Background: a robot's forearm is lengthened by a separate piece between its shaft and its wrist. Datum: rear joint face, x forward.

Requirements:
- Joint faces at x = 0 and x = 450 mm, parallel and on one axis.
- Each neighbour has a 226 mm face, a 176 mm bore 7 mm deep and fourteen M10 threads on a 204 mm circle, 22.5° apart. A 67.5° gap in the circle is centred on the left side, with a dowel hole there at radius 101: 8 mm in the rear neighbour, 8.1 mm in the front one.
- Screws can only be reached from between the two joints.
- One M8 thread, 12 mm deep, in the top of the front flange's rim, at x = 437 mm.
- A 14 mm cable bundle passes through and twists.
- Bending 2.8 kN m at the rear joint, static; torque 2.6 kN m at peak.
- Mass at most 12 kg, because it hangs far out.
- Workshop air, splashes, weld spatter.
- 1,500 a year.

Twelve kilograms rules out iron: this shape would weigh about 26 kg in it, and weighs about 10 kg in aluminium A356. It is sand-cast upright round a core, and both ends are turned.

The tube is 180 mm outside and 160 mm inside. Bending gives 2.8 × 10⁶ / 215,000 = 13 MPa, so the thin wall is ample, and the cables have a wide, smooth passage.

Each 226 mm flange has a 175.96 mm spigot, 6 mm long, to centre it. The screws go in from behind the flanges. Tightened to about 30 kN each, fourteen of them hold 14 × 30 × 0.12 × 0.102 = 5.1 kN m by friction, against 2.6 kN m.

Screw heads alone would press hard on aluminium, so the flange backs are milled flat from radius 91 mm outward, to 26 mm thickness, as seats for hardened washers. A spine runs along the left side, in the gap between the screws. T6 heat treatment comes before machining.

The part in FreeCAD (millimetres):

```python
"""Extender."""

import math

import FreeCAD as App
import Part
from FreeCAD import Vector

FRONT = Vector(1, 0, 0)
REAR = Vector(-1, 0, 0)
UP = Vector(0, 0, 1)
DOWN = Vector(0, 0, -1)
PITCH = {4: 0.7, 5: 0.8, 6: 1, 8: 1.25, 10: 1.5, 12: 1.75, 16: 2}
CLEARANCE = {4: 4.5, 5: 5.5, 6: 6.6, 8: 9, 10: 11, 12: 13.5, 16: 17.5}
LEAD_IN, EDGE_BREAK = 0.8, 0.5
DRILL_POINT = 140
SLIP = 0.04  # play of a spigot, taken off the shaft


def polar(radius, angle, centre=(0, 0)):
    return centre[0] + radius * math.cos(math.radians(angle)), centre[1] + radius * math.sin(math.radians(angle))


def circle_of(count, radius, start=0, centre=(0, 0)):
    return [polar(radius, start + 360 * k / count, centre) for k in range(count)]


def on_x(x, points):
    return [Vector(x, u, v) for u, v in points]


DOWEL, DOWEL_PLAY = (8, 20), 0.1  # ISO 2338; the spigot centres each joint, so one dowel hole of the pair is tight and the other has play

TUBE_RADIUS = 90
TUBE_BORE = 160
COLLAR_RADIUS = 113
EXTENDER_LENGTH = 450
SPINE_HALF = 28
COLLAR_PILOT, COLLAR_PILOT_DEPTH, COLLAR_GRIP = 176, 6, 26
COLLAR_HOLES, COLLAR_DOWEL, COLLAR_TAP = circle_of(16, 102, 11.25)[1:-1], [(101, 0)], (8, 12, PITCH[8])
WASHER_LAND, LAND_CUTTER = 91, (80, 10)  # the back of each flange is milled outward of this radius, from the first screw round to the last
COLLAR_BACK = [(COLLAR_RADIUS, COLLAR_GRIP - EDGE_BREAK), (COLLAR_RADIUS - LEAD_IN, COLLAR_GRIP - EDGE_BREAK + LEAD_IN), (COLLAR_RADIUS - LEAD_IN, COLLAR_GRIP + 3)]  # turned: it breaks the land's edge


def rounded_corners(outline):
    """Each corner as the start, middle and end of its arc."""
    corners = []
    for before, corner, after in zip(outline[-1:] + outline, outline, outline[1:] + outline[:1]):
        here, radius = corner
        if not radius:
            corners.append((here, None, here))
            continue
        a, b = (before[0] - here).normalize(), (after[0] - here).normalize()
        half = math.acos(a.dot(b)) / 2
        middle = (a + b).normalize()
        reach = radius / math.tan(half)
        corners.append((here + a * reach, here + middle * (radius / math.sin(half) - radius), here + b * reach))
    return corners


def sketch(outline):
    """A face from (point, corner radius) pairs."""
    corners = rounded_corners(outline)
    edges = []
    for (start, middle, end), following in zip(corners, corners[1:] + corners[:1]):
        if middle is not None:
            edges.append(Part.Arc(start, middle, end).toShape())
        edges.append(Part.LineSegment(end, following[0]).toShape())
    return Part.Face(Part.Wire(edges))


def blind_hole(point, way, d, depth, drill, drill_depth):
    """A tapped or reamed hole that goes from point along way, with its drill hole."""
    r = drill / 2
    tip = drill_depth + r / math.tan(math.radians(DRILL_POINT / 2))
    profile = [(0, 0), (d / 2, 0), (d / 2, depth), (r, depth), (r, drill_depth), (0, tip), (0, 0)]
    face = Part.Face(Part.makePolygon([Vector(u, 0, h) for u, h in profile]))
    tool = face.revolve(Vector(0, 0, 0), UP, 360)
    tool.Placement = App.Placement(point, App.Rotation(UP, way))
    return tool


def extender_casting():
    pilot, face = COLLAR_PILOT / 2 - SLIP / 2, -COLLAR_PILOT_DEPTH
    end = [(TUBE_BORE / 2, face), (pilot - LEAD_IN, face), (pilot, face + LEAD_IN), (pilot, 0), (COLLAR_RADIUS, 0),
           *COLLAR_BACK, (TUBE_RADIUS, COLLAR_GRIP + 3, 4)]
    profile = end + [(r, EXTENDER_LENGTH - x, *rest) for r, x, *rest in end[::-1]]
    tube = sketch([(Vector(x, -r, 0), rest[0] if rest else 0) for r, x, *rest in profile]).revolve(Vector(0, 0, 0), FRONT, 360)
    spine = sketch([
        (Vector(10, 82, -SPINE_HALF), 0),
        (Vector(10, COLLAR_RADIUS - 4, -SPINE_HALF), 3),
        (Vector(10, COLLAR_RADIUS - 1, 0), 60),
        (Vector(10, COLLAR_RADIUS - 4, SPINE_HALF), 3),
        (Vector(10, 82, SPINE_HALF), 0),
    ]).extrude(FRONT * (EXTENDER_LENGTH - 20))
    return tube.fuse(spine).removeSplitter()


LAND_ORBIT, LAND_START = WASHER_LAND + LAND_CUTTER[0] / 2, math.degrees(math.atan2(*COLLAR_HOLES[0][::-1]))


def washer_land(x):
    """The path of the land cutter: an arc-shaped slot."""
    inner, outer, r = WASHER_LAND, WASHER_LAND + LAND_CUTTER[0], LAND_CUTTER[0] / 2
    a, b, c, d, e, f, g, h = on_x(x, [
        polar(outer, LAND_START), polar(outer, 180), polar(outer, -LAND_START),
        polar(r, 90 - LAND_START, polar(LAND_ORBIT, -LAND_START)),
        polar(inner, -LAND_START), polar(inner, 180), polar(inner, LAND_START),
        polar(r, LAND_START - 90, polar(LAND_ORBIT, LAND_START)),
    ])
    arcs = [Part.Arc(a, b, c), Part.Arc(c, d, e), Part.Arc(e, f, g), Part.Arc(g, h, a)]
    return Part.Face(Part.Wire([arc.toShape() for arc in arcs])).extrude(FRONT * LAND_CUTTER[1])


part = extender_casting()
part = part.cut([washer_land(x) for x in (COLLAR_GRIP, EXTENDER_LENGTH - COLLAR_GRIP - LAND_CUTTER[1])])

cuts = []
for x, way, play in ((0, FRONT, DOWEL_PLAY), (EXTENDER_LENGTH, REAR, 0)):
    for point in on_x(x, COLLAR_HOLES):
        cuts.append(Part.makeCylinder(CLEARANCE[10] / 2, COLLAR_GRIP + 0.5, point, way))
    d, depth = DOWEL[0] + play, DOWEL[1] / 2 + 1
    for point in on_x(x, COLLAR_DOWEL):
        cuts.append(blind_hole(point, way, d, depth, d - 0.2, depth + 2))

d, depth, pitch = COLLAR_TAP
cuts.append(blind_hole(Vector(EXTENDER_LENGTH - COLLAR_GRIP / 2, 0, COLLAR_RADIUS), DOWN,
                       d, depth, round(d - pitch + 0.01, 1), depth + math.ceil(2 * pitch)))

result = part.cut(cuts)
Part.show(result)
```
